Closing the rear of a 16 mm air cylinder is this part's job, and it also holds the soft stop for the piston. All distances run from the step in the cylinder on which it rests.

Outward there is an 18 mm seat, with the groove of a retaining ring starting 3.5 mm out; leave the ring 0.1 mm of play. An O-ring of 16 x 1.2 mm seals on that seat. Inward the bore is 16 mm, and a 1.8 mm air hole opens 1.4 mm in, which must not be blocked.

The soft stop is a urethane ring, 13 mm outside and 2 mm thick. Its back belongs 1.9 mm in from the step. It has a lip of 7 mm bore, 0.8 mm thick, at the back, and an 8.2 mm hole in front of that. The piston strikes it with up to 1 kN. Proof pressure 15 bar; 10,000 a year.

Proof pressure pushes on the 18 mm seat with 1.5 x 254.5 = 382 N, and the piston's blows add to that. A turned disc of 6061-T6 held by the ring carries this, and anodising protects it.

The flange is 3.4 mm long and 17.92 mm in diameter. Its groove, 1.6 mm wide with a 16.1 mm floor, squeezes the O-ring by about 21%. A 14 mm spigot carries the stop's back 1.9 mm inward and leaves a 1 mm ring of air in front of the port.

The soft stop needs no screw or glue: it snaps over a button on the spigot. The neck is 7 mm in diameter and 0.8 mm long, to match the lip, and the rim above it is 8 mm and 0.5 mm thick. The button's top stays 0.7 mm below the stop's face, so the piston meets urethane first.

CAD program (CadQuery, mm):

```python
"""Head cover. Outer face on z = 0; the rear bumper snaps over the button on its spigot."""

import cadquery as cq

ROD_D = 8
EDGE_BREAK, FINE_BREAK = 0.3, 0.2
SEAT_D = 18
COVER_FLANGE, COVER_SPIGOT = 3.4, 1.9
LIP_D, LIP_T = 7, 0.8  # the bumper's lip and its groove
RIM_T = 0.5  # keeps the rear bumper on the head cover
FLANGE_D = SEAT_D - 0.08
SPIGOT_D = 14  # leaves a ring of air open to the port
ORING_GROOVE_D, ORING_GROOVE_W = 16.1, 1.6
COVER_L = COVER_FLANGE + COVER_SPIGOT


def closure_outline(flange, length):
    """The outside of flange and spigot as (radius, z), from the outer face to the spigot's end."""
    r, spigot, root = FLANGE_D / 2, SPIGOT_D / 2, ORING_GROOVE_D / 2
    near, far = (flange - ORING_GROOVE_W) / 2, (flange + ORING_GROOVE_W) / 2
    return [(r - FINE_BREAK, 0), (r, FINE_BREAK), (r, near), (root, near), (root, far), (r, far), (r, flange - EDGE_BREAK),
            (r - EDGE_BREAK, flange), (spigot, flange), (spigot, length - EDGE_BREAK), (spigot - EDGE_BREAK, length)]


neck, rim, top = LIP_D / 2, ROD_D / 2, COVER_L + LIP_T + RIM_T
cover = (
    cq.Workplane("XZ")
    .polyline([(0, 0), *closure_outline(COVER_FLANGE, COVER_L), (neck, COVER_L), (neck, COVER_L + LIP_T),
               (rim, COVER_L + LIP_T), (rim, top - FINE_BREAK), (rim - FINE_BREAK, top), (0, top)])
    .close()
    .revolve(360, (0, 0, 0), (0, 1, 0))
)

result = cover
```
